A push-pull link in a manipulator arm ends in a pivot at the roller carriage. This is the housing of that pivot. The datum is the pivot's axis, at mid-width.

- Link: a round steel tube 40 mm across with a 3 mm wall, which meets the housing at a right angle to the axis.
- Two roller bearings 25 × 52 × 15 mm, kept from moving inward, with a 42 × 52 × 4 mm lip seal outside each, flush with the end.
- Flat links stand on both sides, 59 mm apart. Clamped washers must stand 0.5 mm out of each end.
- Force along the link: 13 kN push.
- A buffer stops the arm by touching the housing's round side.
- Both bearings must share one axis in the finished link.
- 60 a year.

The tube has to meet a round housing and push on it with 13 kN. Coping the tube to a curve takes time, so the housing gets a milled flat and the tube is simply sawn square.

The body is 76 mm across and the flat lies 31 mm from the axis. This makes the flat 44 mm wide, enough to seat the 40 mm tube all round, and keeps 5 mm of wall over the bearing seats and 3.5 mm over the grooves. The other side stays round for the buffer.

The length is 58 mm, which is the 59 mm between the links less the two washers' 0.5 mm. One through bore of 51.97 mm takes bearings and seals. Circlips in 55 mm grooves stop the bearings, so the bore has no shoulder and is finished in one pass after welding. The material is S355, turned from thick tube, which welds readily to the link.

The model, in FreeCAD:

```python
"""Link eye."""

import FreeCAD as App
import Part
from FreeCAD import Vector

EDGE = 0.5
N7 = 0.03
FORK_PLAY = 0.5  # a side, off MAST_GAP, which leaves the 59 between the flat links
MAST_GAP = 60
PIVOT_BEARING = (25, 52, 15)
PIVOT_SEAL = (42, 52, 4)
EYE_D = 76
EYE_FLAT = 31
CLIP_GROOVE_W = 2.15
CLIP_GROOVE_H = 1.5
WASHER_PROUD = 0.5
WIDE_STACK = MAST_GAP - 2 * FORK_PLAY
WIDE_BOSS = WIDE_STACK - 2 * WASHER_PROUD


def half_section(*corners):
    """Half the section of a round piece from its corners (diameter, z) or (diameter, z, chamfer)."""
    points = [Vector(corner[0] / 2, 0, corner[1]) for corner in corners]
    outline = []
    for i, corner in enumerate(corners):
        point = points[i]
        if len(corner) == 3:
            size = corner[2]
            for neighbour in (points[i - 1], points[(i + 1) % len(points)]):
                outline.append(point + (neighbour - point).normalize() * size)
        else:
            outline.append(point)
    return Part.Face(Part.makePolygon(outline + [outline[0]]))


def boss_section(d, length, bearing, seal):
    """One bore for both bearings and their seals; each bearing stops on a circlip."""
    seat, end, root = bearing[1] - N7, length / 2, bearing[1] + 2 * CLIP_GROOVE_H
    outer = end - seal[2] - bearing[2]
    inner = outer - CLIP_GROOVE_W
    return half_section((seat, -end, EDGE), (d, -end, EDGE), (d, end, EDGE), (seat, end, EDGE), (seat, outer), (root, outer), (root, inner), (seat, inner),
                        (seat, -inner), (root, -inner), (root, -outer), (seat, -outer))


eye = boss_section(EYE_D, WIDE_BOSS, PIVOT_BEARING, PIVOT_SEAL).revolve(Vector(0, 0, 0), Vector(0, 0, 1), 360)
eye = eye.cut(Part.makeBox(EYE_D, EYE_D, EYE_D, Vector(EYE_FLAT, -EYE_D / 2, -EYE_D / 2)))

result = eye
Part.show(result)
```
